This is the lower of two plates that join the four arms of a small quadcopter; 2,000 are needed a year. From the centre, an arm leaves every 90°, held by a 15 × 15 mm clamp block centred at 29.5 mm. Each block has two pegs, 2 mm across and 0.9 mm high, 4.5 mm inboard and outboard of its centre, and two M2 screws 5 mm to either side. Blocks must slide in from outside with both plates in place. Four M2 spacers on a 30.5 mm square, parallel to the arms, hold the other plate 9 mm above. A hard landing brings 1.75 N·m of bending from each arm, shared by both plates. The side blocks' screws also hold the landing gear, whose push opposes it. The eight-sided cover leaves 84 mm across flats, and two 1.8 mm supply leads pass down one diagonal, 33.8 mm from the centre.

The two plates work as a pair, so each can be thin. With 1 mm sheet their mid-planes lie 10 mm apart, and 1.75 N·m becomes 175 N in the plane of each. Across the clamp screws 22 mm² of sheet is left, which gives 8 MPa, little for glass-epoxy. A board shop drills and routes it without any tool of its own.

The body is an octagon 62 mm across flats, which clears the supply leads by 1.9 mm. Four lobes, 16.5 mm wide, reach out to 37 mm under the clamps. A 2.1 mm slot runs in from the end of each lobe. The pegs slide along it with 0.1 mm of play, and its closed end at 24 mm stops the inner peg, so the arm finds its place before the screws go in. Screw and spacer holes are 2.2 mm. There are also an 18 mm eye and four rounded windows.

The part in FreeCAD (millimetres):

```python
"""Centre plate."""

import math

import FreeCAD as App
import Part
from FreeCAD import Vector

M2_CLEAR = 2.2
CLAMP_SCREW = 5  # screws from the tube's axis
ROOT_X = 29.5
PEG_D = 2
PEG_X = 4.5
PLATE_T, PLATE_FLATS, PLATE_CORNER = 1, 62, 1.5
LOBE_W, LOBE_R = 16.5, 37
PLATE_EYE_D = 18
LEAD_WINDOW_X = 18.8
LEAD_WINDOW = (6.4, 11.5)
PEG_SLOT_W = 2.1
STACK_PITCH = 30.5


def octagon(half):
    radius = half / math.cos(math.radians(22.5))
    angles = [math.radians(22.5 + 45 * i) for i in range(8)]
    points = [Vector(radius * math.cos(a), radius * math.sin(a), 0) for a in angles]
    return Part.Face(Part.makePolygon(points + points[:1]))


def box(length, width, x=0):
    """A plate-thick box centred on (x, 0)."""
    return Part.makeBox(length, width, PLATE_T, Vector(x - length / 2, -width / 2, 0))


def hole(d, x=0, y=0):
    return Part.makeCylinder(d / 2, PLATE_T, Vector(x, y, 0))


def upright_edges(shape):
    return [e for e in shape.Edges if e.BoundBox.ZLength > PLATE_T / 2]


def polar(shape):
    """Four copies around the plate's axis."""
    return [shape.rotated(Vector(0, 0, 0), Vector(0, 0, 1), 90 * i) for i in range(4)]


screw_hole = M2_CLEAR

plate = octagon(PLATE_FLATS / 2).extrude(Vector(0, 0, PLATE_T))
plate = plate.multiFuse([box(2 * LOBE_R, LOBE_W), box(LOBE_W, 2 * LOBE_R)]).removeSplitter()

# peg slots, open at the lobes' ends
slot_start = ROOT_X - PEG_X - PEG_D / 2 + PEG_SLOT_W / 2
slot = box(LOBE_R, PEG_SLOT_W, slot_start + LOBE_R / 2)
slot = slot.fuse(hole(PEG_SLOT_W, slot_start)).removeSplitter()
plate = plate.cut(polar(slot))

corners = [e for e in upright_edges(plate) if math.hypot(e.CenterOfMass.x, e.CenterOfMass.y) > ROOT_X]
plate = plate.makeFillet(PLATE_CORNER, corners)

window = box(*LEAD_WINDOW, LEAD_WINDOW_X)
window = window.makeFillet(PLATE_CORNER, upright_edges(window))

cuts = [hole(PLATE_EYE_D)]
cuts += polar(window)
cuts += polar(hole(M2_CLEAR, STACK_PITCH / 2, STACK_PITCH / 2))
for y in (CLAMP_SCREW, -CLAMP_SCREW):
    cuts += polar(hole(screw_hole, ROOT_X, y))

result = plate.cut(cuts)
Part.show(result)
```
